- Keeps winding pressure off the leads, joints and thermal fuse of a small transformer. One lies on the rear face of each of its two windings; 12,000 a year.
- Datum: middle of that face, x across, z up. The flanges are 45.2 to 45.4 mm apart here. The face is flat for 27 mm on the primary and 22 mm on the secondary.
- Primary: the fuse is 6.5 x 6.5 mm and 2.5 mm thick, centred on x = -1.5, from z = -10.1 to -3.6. Its leads rise at x = -3.5 and 0.5. Another lead rises at x = -9.5 from a joint at z = -3.6.
- Secondary: leads rise at x = 3.5 and 9.5 from joints at z = -3.6.
- Sleeved leads are 2.6 mm across.
- Film and tensioned copper wire go over the primary's spacer, only paper over the secondary's.
- The flanges reach 3.3 mm beyond the secondary's face.
- Varnish bakes at 105 °C; the fuse opens at 145 °C.

The tallest things to protect are the 2.6 mm sleeved leads, so the spacer is 3 mm thick. The next winding then bears on board, 0.4 mm clear of them, and the spacer stays within the flanges' 3.3 mm.

I use pressboard, which insulates, soaks up varnish and stands the bake. A steel-rule die cuts the flat outline cheaply at 12,000 a year.

It is a comb, open at the top where the leads leave. The 7 mm slot gives the fuse 0.25 mm each side and holds both its leads. The 3 mm slot takes the single lead. The webs beside that slot are 3 mm wide, so they survive cutting and handling.

One shape serves both windings. Turned over, its slots run from x = -2 to 5 and from 8 to 11, which takes the secondary's leads. The wide slot is then mostly empty, but only paper crosses it.

At 44.8 mm high it has about 0.6 mm of play between the flanges at most.

The model, in FreeCAD:

```python
"""Lead spacer. A comb of insulating board on each winding: it keeps the next layer's pressure off thermal fuse, joints and leads.

Drawn flat: y here is the brief's z. The face z = 3 lies on the primary; turned over, the face z = 0 lies on the secondary."""

import FreeCAD as App
import Part
from FreeCAD import Vector

CORE_W = 96
LEG = CORE_W / 6  # also the width of yokes and windows
WINDOW_H = CORE_W / 2
CORE_H = WINDOW_H + 2 * LEG
LAMINATION = 0.5
PACKET, LAYERS = 5 * LAMINATION, 12
STACK = PACKET * LAYERS
CORE_Z = 2 + CORE_H / 2
BOBBIN_H, BOBBIN_WALL = WINDOW_H - 0.4, 1.4
BORE_D = STACK + 0.5
TUBE_D = BORE_D + 2 * BOBBIN_WALL
COIL_Z = CORE_Z - (WINDOW_H - BOBBIN_H) / 2
COIL_H = BOBBIN_H - 2 * BOBBIN_WALL
MARGIN = 3  # with the barrier, 6.4 of creepage between the windings
WINDING_H = COIL_H - 2 * MARGIN
WINDING_TOP = COIL_Z + WINDING_H / 2
OVER_PRIMARY = 6.2  # 12 layers of 70 turns
OVER_BARRIER = OVER_PRIMARY + 0.4
OVER_SECONDARY = OVER_BARRIER + 6.4  # 9 layers of up to 51 turns
BULGE = 1.1
LEAD_ROOM = 3
PRIMARY_FACE = TUBE_D / 2 + BULGE * OVER_PRIMARY
SECONDARY_FACE = TUBE_D / 2 + BULGE * OVER_SECONDARY + LEAD_ROOM
LEAD_AT = {"H1": (-9.5, PRIMARY_FACE), "H2": (-3.5, PRIMARY_FACE), "X1": (3.5, SECONDARY_FACE), "X2": (9.5, SECONDARY_FACE)}
JOINT_Z = WINDING_TOP - 23
FUSE_W = 6.5
FUSE_H = 6.5
FUSE_PITCH = 4
FUSE_X = LEAD_AT["H2"][0] + FUSE_PITCH / 2
SPACER_W, FUSE_PLAY = 28, 0.25


def spacer_slots():
    """Middle, width and floor of the slot for lead H1, and of that for the thermal fuse with its leads."""
    floor = JOINT_Z - COIL_Z - FUSE_H - FUSE_PLAY
    return [(LEAD_AT["H1"][0], LEAD_ROOM, floor), (FUSE_X, FUSE_W + 2 * FUSE_PLAY, floor)]


part = Part.makeBox(SPACER_W, COIL_H, LEAD_ROOM, Vector(-SPACER_W / 2, -COIL_H / 2, 0))
for x, width, floor in spacer_slots():
    part = part.cut(Part.makeBox(width, COIL_H, LEAD_ROOM, Vector(x - width / 2, floor, 0)))

result = part
Part.show(result)
```
